- Cross shaft of a mop wringer: carries the hand lever and turns a gear at each end.
- Datum: its axis, x from the middle.
- Side walls: flat faces 100 mm from the middle, which must also hold it endways. Each has a 32.6 mm hole round the axis, in which the gear's hub turns.
- Gear drive: a hexagon bar, 14 mm across flats, enters each end to x 78.6. One corner stands 18° forward of the lever's direction, at both ends alike.
- Lever: a tube with a 23 mm bore and 25.4 mm outside, at x 57, its end 20 mm from the axis. A 5.8 mm peg crosses it front to back, 45 mm from the axis.
- A jaw's edge passes 20 mm below the axis, out to x 93.
- Load: 200 N on the lever, 258 mm from the axis; half the torque leaves at each end. Once 400 N.
- Wet, detergent; 30,000 a year.

A lever root, two collars and a hollow shaft in one piece make a natural die casting, in aluminium A380 with a powder coat against the wet. Three tapered cores hollow it from both ends and from the top of the stub.

The shaft is 21 mm across with a 14 mm bore. Each end carries 25.8 N m. At the hexagon's corners, where the wall is 2.4 mm, that is about 22 MPa. Two ejector seats thin it to 1.8 mm over a corner, which makes about 28 MPa there. Twice that, at 400 N, is still under the 90 MPa or so at which A380 yields in shear. Collars of 39 mm run 0.4 mm from each side wall and hold the shaft endways.

The sockets are drilled and broached after casting, 14.1 mm across flats and 21 mm deep, with 4 mm of chip room behind.

The stub has a shoulder for the tube's end and a 22.6 mm spigot inside it, 56 mm long, so the lever's bending moment is taken over a long overlap. A 32 mm band spreads it into the shaft and stays clear of the jaw. A 6.4 mm cross hole takes the peg.

The part in FreeCAD (millimetres):

```python
"""Shaft, drawn with its lever upright along Z and the front toward -Y. In the wringer the lever at rest leans back by LEAN."""

import math
import FreeCAD as App
import Part
from FreeCAD import Vector

SEAT_DRAFT = 0.6
HALF = 100  # middle to a side wall, at the shaft
MODULE = 4
TEETH = 22
STROKE = 90
HUB_HEX_ANGLE = 30  # of the hexagon in the gear: a flat faces the middle of the gear's teeth
PITCH_R = MODULE * TEETH / 2
SWING = math.degrees(STROKE / PITCH_R)
SECTOR_ANGLE = 180 - round(SWING / 2)  # middle of the gear's teeth, from +Y toward +Z, in the wringer with the lever at rest
SHAFT_D = 21
COLLAR_D = 39
COLLAR_T = 4
SHAFT_END, SHAFT_BORE = HALF - 0.4, 14
HEX_AF = 14
HEX_PLAY = 0.1
SOCKET_L = 21
SOCKET_PILOT = 14.5
CHIP_ROOM = 4
MARKS_X, MARK_D = (-86, 13, 82), 6  # ejector seats
LEVER_X, LEAN = 57, 17
SOCKET_ANGLE = SECTOR_ANGLE + HUB_HEX_ANGLE + LEAN  # from +Y toward +Z, with the lever upright: sets the gears to the lever
STUB_D, STUB_SHOULDER, BAND_W, BAND_D = 25, 20, 13, 32
STUB_TOP, STUB_BORE = 76, 17
TUBE_D = 25.4
TUBE_WALL = 1.2
CLIP_Z = 45
CLIP_HOLE = 6.4


def slope(angle):
    return math.tan(math.radians(angle))


def rounded(*corners):
    """A face through corners (u, v, radius)."""
    points = [Vector(u, v, 0) for u, v, radius in corners]
    edges = []
    ends = []
    for i, corner in enumerate(points):
        radius = corners[i][2]
        start = end = corner
        if radius:
            back = (points[i - 1] - corner).normalize()
            ahead = (points[(i + 1) % len(points)] - corner).normalize()
            half_angle = back.getAngle(ahead) / 2
            reach = radius / math.tan(half_angle)
            start, end = corner + back * reach, corner + ahead * reach
            middle = corner + (back + ahead).normalize() * (radius / math.sin(half_angle) - radius)
            edges.append(Part.Arc(start, middle, end).toShape())
        ends.append((start, end))
    for i in range(len(points)):
        edges.append(Part.LineSegment(ends[i - 1][1], ends[i][0]).toShape())
    return Part.Face(Part.Wire(Part.sortEdges(edges)[0]))


def revolved_upright(face):
    """A face (u, v) revolved about the axis of the stub, with v along Z."""
    upright = face.rotated(Vector(0, 0, 0), Vector(1, 0, 0), 90).translated(Vector(LEVER_X, 0, 0))
    return upright.revolve(Vector(LEVER_X, 0, 0), Vector(0, 0, 1), 360)


def post(d, start, end, draft=SEAT_DRAFT):
    """A boss, pin or cored hole, d across at start, that narrows toward end."""
    start = Vector(*start)
    axis = Vector(*end) - start
    return Part.makeCone(d / 2, d / 2 - axis.Length * slope(draft), axis.Length, start, axis)


def shaft_casting():
    """Along X, with the lever's stub along Z."""
    spigot_d = TUBE_D - 2 * TUBE_WALL - 0.4

    # band round the foot of the stub
    band_r = BAND_D / 2
    top_y, top_z = STUB_D / 2 - 1, STUB_SHOULDER - 0.45
    tangent = math.atan2(top_z, top_y) - math.acos(band_r / math.hypot(top_y, top_z))
    side_y, side_z = band_r * math.cos(tangent), band_r * math.sin(tangent)
    left_top, right_top = Vector(0, -top_y, top_z), Vector(0, top_y, top_z)
    left_side, right_side = Vector(0, -side_y, side_z), Vector(0, side_y, side_z)
    outline = Part.Face(Part.Wire([
        Part.LineSegment(left_top, right_top).toShape(),
        Part.LineSegment(right_top, right_side).toShape(),
        Part.Arc(right_side, Vector(0, 0, -band_r), left_side).toShape(),
        Part.LineSegment(left_side, left_top).toShape(),
    ])).extrude(Vector(HALF, 0, 0))
    reach = BAND_D / 2 + 1
    middle_w = BAND_W / 2
    end_w = middle_w - reach * slope(3)
    plan = [(-end_w, -reach), (end_w, -reach), (middle_w, 0), (end_w, reach), (-end_w, reach), (-middle_w, 0)]
    plan_points = [Vector(LEVER_X + x, y, -BAND_D) for x, y in plan]
    band = (
        Part.Face(Part.makePolygon(plan_points + plan_points[:1]))
        .extrude(Vector(0, 0, 2 * BAND_D))
        .common(outline)
    )
    band_edges = [
        e for e in band.Edges
        if abs(e.CenterOfMass.y) > 1 and e.CenterOfMass.z < STUB_SHOULDER - 1 and abs(e.CenterOfMass.x - LEVER_X) > 1
    ]
    band = band.makeFillet(2, band_edges)

    # body with collars
    half = [(SHAFT_END, 0, 0), (SHAFT_END, COLLAR_D / 2, 0.8),
            (SHAFT_END - COLLAR_T + 0.5, COLLAR_D / 2, 1.5), (SHAFT_END - COLLAR_T, SHAFT_D / 2, 2.5)]
    other_half = [(-x, r, radius) for x, r, radius in reversed(half)]
    body = rounded(*half, *other_half).revolve(Vector(0, 0, 0), Vector(1, 0, 0), 360)

    # stub
    stub = revolved_upright(
        rounded((0, -SHAFT_D / 2 + 1, 0), (STUB_D / 2, 4, 6), (STUB_D / 2, STUB_SHOULDER, 0.5),
                (spigot_d / 2, STUB_SHOULDER, 0), (spigot_d / 2, STUB_TOP, 1.5), (0, STUB_TOP, 0))
    )
    casting = band.fuse(body).fuse(stub)

    # cored from both ends and from the top of the stub
    for end in (SHAFT_END, -SHAFT_END):
        casting = casting.cut(post(SHAFT_BORE, (end, 0, 0), (0, 0, 0)))
    stub_core = revolved_upright(
        rounded((0, SHAFT_D / 2 - 0.5, 0), (STUB_BORE / 2 - 1.5, SHAFT_D / 2 - 0.5, 1),
                (STUB_BORE / 2, STUB_TOP, 0), (0, STUB_TOP, 0))
    )
    casting = casting.cut(stub_core)

    # ejector seats
    for x in MARKS_X:
        casting = casting.cut(post(MARK_D, (x, -SHAFT_D / 2 - 0.1, 0), (x, -SHAFT_D / 2 + 0.7, 0), 10))
    return casting


clip_hole = Part.makeCylinder(CLIP_HOLE / 2, STUB_D, Vector(LEVER_X, -STUB_D / 2, CLIP_Z), Vector(0, 1, 0))
shaft = shaft_casting().cut(clip_hole)

# a drilled and broached socket for a stub axle at each end
hex_r = (HEX_AF + HEX_PLAY) / 2 / math.cos(math.radians(30))
hex_angles = [math.radians(SOCKET_ANGLE + 60 * i) for i in range(6)]
hex_corners = [(hex_r * math.cos(a), hex_r * math.sin(a)) for a in hex_angles]
for way in (1, -1):
    drilled = SHAFT_END - SOCKET_L - CHIP_ROOM
    pilot = Part.makeCylinder(
        SOCKET_PILOT / 2, SOCKET_L + CHIP_ROOM, Vector(way * SHAFT_END, 0, 0), Vector(-way, 0, 0)
    )
    hex_points = [Vector(way * SHAFT_END, y, z) for y, z in hex_corners]
    hexagon = Part.Face(Part.makePolygon(hex_points + hex_points[:1])).extrude(Vector(-way * SOCKET_L, 0, 0))
    shaft = (
        shaft.cut(pilot)
        .cut(post(SOCKET_PILOT, (way * drilled, 0, 0), (way * (drilled - 1), 0, 0), 59))
        .cut(hexagon)
    )

result = shaft
Part.show(result)
```
